This lid closes the gearbox of a side brush on a floor robot and carries the brush's motor.

- Datum: the brush axis, x = y = 0, and the case's rim, z = 0, with z upward.
- Case: its outline is two circles of 17.1 mm radius round (0, 0) and (0, -17); inside the wall they are 15.6 mm. Screw towers 7 mm across stand at (±19.5, -16) and (0, -37.5), for 2.9 mm screws that go down through lid and case.
- Motor, on top at (0, 0): can 32 mm, boss 6.2 mm across and 1.5 mm high, two M2 threads at (±8.5, 0).
- Gear pin at (0, -17): 2 mm in diameter, top end at z = 0.6, side load up to 12 N. The gear's upper face is at z = -2.6.
- Hair and dust must stay out.
- 200,000 a year; the same lid for both sides.

A flat plate does most of the work. It is 1.6 mm thick, follows the case's outline and has three ears over the screw towers, so the screws clamp lid and case together. By itself the ear at (0, -37.5) would overlap the plate by only 0.1 mm and hang on a neck 1.5 mm wide, which can snap when its screw is tightened. So a web 7 mm wide and as thick as the plate runs from the ear's centre to the plate.

A rib 0.9 mm wide and 1 mm deep drops inside the case's wall with 0.1 mm of room. It centres the motor over the brush axis and makes a stepped joint against hair.

The gear pin needs more depth than the plate gives. I add a boss 4.4 mm across that reaches down to z = -2.4. Its blind hole of 2.04 mm holds the last 3 mm of the pin, and its end keeps the gear down with 0.2 mm of play. The pin can't climb out, as 0.9 mm of plastic closes the hole.

The motor's boss sits in a 6.3 mm hole. No shaft runs in the lid, so ABS is enough; it is moulded with the gate on the flat top.

The part in CadQuery (millimetres):

```python
"""Brush lid. The case's rim, the brief's z = 0, lies here at z = BRUSH_LID_Z = 36.2."""

import cadquery as cq

THIN = 1.6
BOSS = 5.8
CLEAR = 3.2
SMALL_BOSS = 4.4
BRUSH_PINION, BRUSH_WHEEL = (0.5, 10, 0.4), (0.5, 58, -0.4)
PIN_SEAT = 2.04
PIN_FLOOR = 0.8
BRUSH_MOTOR = 32, 19.5, 6.2, 1.5, 2, 8, 2, 17  # size 500
BRUSH_CASE_R = 17.2
BRUSH_LID_Z = 36.2
BRUSH_EARS = [(19.5, -16), (-19.5, -16), (0, -37.5)]  # from the shaft


def centres(one, other):
    return one[0] * (one[1] + other[1]) / 2


BRUSH_GEAR_AT = 0, -centres(BRUSH_PINION, BRUSH_WHEEL)


def brush_plan(inset, z0, z1):
    radius = BRUSH_CASE_R - inset
    return (
        cq.Workplane("XY", origin=(0, 0, z0))
        .circle(radius)
        .extrude(z1 - z0)
        .moveTo(*BRUSH_GEAR_AT)
        .circle(radius)
        .extrude(z1 - z0)
    )


top = BRUSH_LID_Z + THIN
web_length = BRUSH_GEAR_AT[1] - BRUSH_EARS[2][1]

lid = (
    brush_plan(0.1, BRUSH_LID_Z, top)
    .pushPoints(BRUSH_EARS)
    .circle((BOSS + 1.2) / 2)
    .extrude(THIN)
    # joins the far ear to the plate over its full width
    .moveTo(0, BRUSH_EARS[2][1] + web_length / 2)
    .rect(BOSS + 1.2, web_length)
    .extrude(THIN)
)

lip = brush_plan(THIN + 0.1, BRUSH_LID_Z - 1, BRUSH_LID_Z).cut(
    brush_plan(THIN + 1, BRUSH_LID_Z - 1, BRUSH_LID_Z)
)
boss = (
    cq.Workplane("XY", origin=(*BRUSH_GEAR_AT, BRUSH_LID_Z - 2.4))
    .circle(SMALL_BOSS / 2)
    .extrude(THIN + 2.4)
)
pin_seat = (
    cq.Workplane("XY", origin=(*BRUSH_GEAR_AT, BRUSH_LID_Z - 3))
    .circle(PIN_SEAT / 2)
    .extrude(THIN + 3 - PIN_FLOOR - 0.1)
)

lid = (
    lid.union(lip)
    .union(boss)
    .cut(pin_seat)
    .pushPoints(BRUSH_EARS)
    .circle(CLEAR / 2)
    .cutBlind(THIN)
    .pushPoints([(0, 0)])
    .circle((BRUSH_MOTOR[2] + 0.1) / 2)
    .cutBlind(THIN)
    .pushPoints([(BRUSH_MOTOR[7] / 2, 0), (-BRUSH_MOTOR[7] / 2, 0)])
    .circle((BRUSH_MOTOR[6] + 0.3) / 2)
    .cutBlind(THIN)
)

result = lid
```
